- Emergency brake disc for the upright axis of a telescope mount; it also carries the lug that works the end stop.
- Hub above: Ø151.88 spigot, 6 mm long, with eight M6 screws passing through on a Ø175 circle from 22.5°, and a Ø6 clocking pin at 0° on the same circle.
- Caliper: pads grip from 141 mm outward, and its slot ends at 169 mm radius. It gives 150 N m. Released, each pad stands 0.3 mm off a 6 mm disc.
- Stop lug: Ø16, clamped under the disc by one M8 screw, 115 mm out at 50°. It is pushed with 1.9 kN, 15 mm below the disc.
- A stop from full speed brings 44 J.
- Damp night air; the braking faces cannot be painted. Four a year.

Heat does not size this disc. At about 3.1 kg, 44 J warms it by 44 / (3.1 x 460) = 0.03 K. The 0.3 mm pad gap does: the disc must be flat and run true, or it drags on an axis that should turn freely. So it is laser-cut from 420 stainless sheet, hardened and tempered, and then both faces are ground to 6 mm. Once hardened, the steel resists rust on bare faces and wears well; soft, as the sheet is sold, it does both worse.

At Ø330 it covers the pads to 165 mm radius and keeps 4 mm inside the slot. The Ø152 bore centres on the spigot with 0.12 mm of play. A laser cut cannot be trusted to keep that, so the bore is cut 1 mm small and ground to 152 +0.05/0 after hardening.

The lug's push tips it with 1.9 kN x 15 mm = 28 N m. An M8 screw at 17 kN holds the Ø16 lug down with about 127 N m, so a plain Ø9 hole is enough. The pin hole is Ø6.2 and sets the lug's angle, as long as the disc is not turned over. Turned over, the disc still fits the pin and all eight screws, but the lug stands at -50°, and the end stop acts 100° too late one way, which can overwind the cables through the axis. So the underside is marked "LUG" in 5 mm letters, engraved 0.2 mm deep after grinding: the lug is screwed to that face, and that face goes down. The letters stand beside the Ø9 hole at 132 mm radius, between the lug's edge at 123 mm and the pads at 141 mm.

The part in build123d (millimetres):

```python
"""Brake disc."""

import math
from build123d import *

CLEAR = {3: 3.4, 4: 4.5, 5: 5.5, 6: 6.6, 8: 9, 10: 11, 12: 13.5}
PIN_D = 6
PIN_SLIP = PIN_D + 0.2
SLEEVE_PCD = 175
DISC_D, DISC_BORE, DISC_T = 330, 152, 6
TRACK_R = 115
TRACK_ANGLE = -130
MARK_R, MARK_SIZE, MARK_DEPTH = 132, 7, 0.2  # type of size 7 has capitals 5 high
DOWN = (Align.CENTER, Align.CENTER, Align.MAX)


def polar(r, angle):
    return r * math.cos(math.radians(angle)), r * math.sin(math.radians(angle))


def on_circle(d, count, first=0):
    return [polar(d / 2, first + k * 360 / count) for k in range(count)]


def over(points, z):
    """Mouths of holes, and seats of screws, on a face that looks up."""
    return [Pos(x, y, z) for x, y in points]


def drilled(mouths, d, depth):
    with Locations(*mouths):
        Cylinder(d / 2, depth, align=DOWN, mode=Mode.SUBTRACT)


def annulus(d, bore):
    with BuildSketch() as shape:
        Circle(d / 2)
        Circle(bore / 2, mode=Mode.SUBTRACT)
    return shape.sketch


DISC_SCREWS = on_circle(SLEEVE_PCD, 8, 22.5)
DISC_PIN = [(SLEEVE_PCD / 2, 0)]
LUG_AT = polar(TRACK_R, TRACK_ANGLE + 180)

with BuildPart() as disc:
    extrude(annulus(DISC_D, DISC_BORE), DISC_T)
    drilled(over(DISC_SCREWS, DISC_T), CLEAR[6], DISC_T)
    drilled(over([LUG_AT], DISC_T), CLEAR[8], DISC_T)
    drilled(over(DISC_PIN, DISC_T), PIN_SLIP, DISC_T)
    # Marks the underside, where the lug goes: the disc also fits upside down
    with BuildSketch(Plane((*polar(MARK_R, TRACK_ANGLE + 180), 0), x_dir=(*polar(1, TRACK_ANGLE + 270), 0), z_dir=(0, 0, -1))):
        Text("LUG", MARK_SIZE)
    extrude(amount=-MARK_DEPTH, mode=Mode.SUBTRACT)

result = disc.part
```
